Two of these carry a 1.2 kg battery under a deck in a sealed hull, and let it slide out forward for service. Heights are from the hull's axis. The pack is 68 mm wide with 6 mm corner radii, and reaches from 12 to 52 mm below the axis. The deck is 2 mm sheet, its underside 5 mm below the axis, with 3.4 mm holes 41 mm either side of the middle. Tie rods of 7 mm run past at 40.5 mm either side, 29.4 mm below the axis, and the hull's bore is 130 mm. Something else holds the pack endwise. Handling shocks of 5 g put up to 49 N on the forward guide, which sits near the pack's middle. 40 a year, in dry air at up to 40 °C.

The pack needs support on all sides yet must slide, so the guide is a closed hoop with 0.5 mm of play. Room at the sides sets the wall. From the pack's side to the tie rod there is just under 3 mm; play and a 2 mm wall use 2.5 mm of it. The lower corners clear the hull's bore by 2.6 mm.

At the top the hoop grows into a bar, 90 × 9 mm, that lies against the deck. Its ends stand out past the pack and take two tapping screws from above in 2.5 mm pilot holes. Solid shoulders join bar and hoop, where the 49 N passes.

The hoop is 20 mm long and printed in PETG, flat on the bed, so the load runs along the layers and no support is needed. The forward edge of the opening has a 1 mm chamfer that leads the pack in.

The model, in CadQuery:

```python
"""Battery guide. A hoop under the control deck, with a lead-in toward the bow. y is the height from the hull's axis, z runs toward the bow."""

import cadquery as cq

SIDES = (-1, 1)  # starboard, port
PILOT = {2.2: 1.9, 2.9: 2.5}  # for tapping screws in plastics
DECK_T = 2
DECK_TOP = -3
DECK_UNDER = DECK_TOP - DECK_T
BATTERY_SIZE = (237, 68, 40)
BATTERY_ROUND = 6
BATTERY_PLAY = 0.5
BATTERY_Z = -52
GUIDE_W = 20
GUIDE_WALL = 2
GUIDE_BAR = (90, 9)
GUIDE_PITCH = 82
GUIDE_LEAD = 1


def battery_way(wall=0):
    grow = BATTERY_PLAY + wall
    return (
        cq.Workplane("XY")
        .box(BATTERY_SIZE[1] + 2 * grow, BATTERY_SIZE[2] + 2 * grow, GUIDE_W)
        .edges("|Z")
        .fillet(BATTERY_ROUND + grow)
        .translate((0, BATTERY_Z + BATTERY_SIZE[2] / 2, 0))
    )


bar = cq.Workplane("XY").box(*GUIDE_BAR, GUIDE_W).translate((0, DECK_UNDER - GUIDE_BAR[1] / 2, 0))
shoulders = (
    cq.Workplane("XY")
    .box(BATTERY_SIZE[1] + 2 * (BATTERY_PLAY + GUIDE_WALL), 2 * GUIDE_BAR[1], GUIDE_W)
    .translate((0, DECK_UNDER - GUIDE_BAR[1], 0))
)
guide = battery_way(GUIDE_WALL).union(bar).union(shoulders).cut(battery_way())

# lead-in around the battery's opening
reach_x = BATTERY_SIZE[1] / 2 + BATTERY_PLAY + GUIDE_WALL / 2
reach_y = BATTERY_SIZE[2] / 2 + BATTERY_PLAY + GUIDE_WALL / 2
way_y = BATTERY_Z + BATTERY_SIZE[2] / 2
guide = (
    guide.faces(">Z")
    .edges(
        cq.selectors.BoxSelector(
            (-reach_x, way_y - reach_y, GUIDE_W / 2 - 1),
            (reach_x, way_y + reach_y, GUIDE_W / 2 + 1),
            boundingbox=True,
        )
    )
    .chamfer(GUIDE_LEAD)
)

# pilot holes, down from the deck
pilots = (
    cq.Workplane("XZ", origin=(0, DECK_UNDER, 0))
    .pushPoints([(s * GUIDE_PITCH / 2, 0) for s in SIDES])
    .circle(PILOT[2.9] / 2)
    .extrude(GUIDE_BAR[1])
)
guide = guide.cut(pilots)

result = guide
```
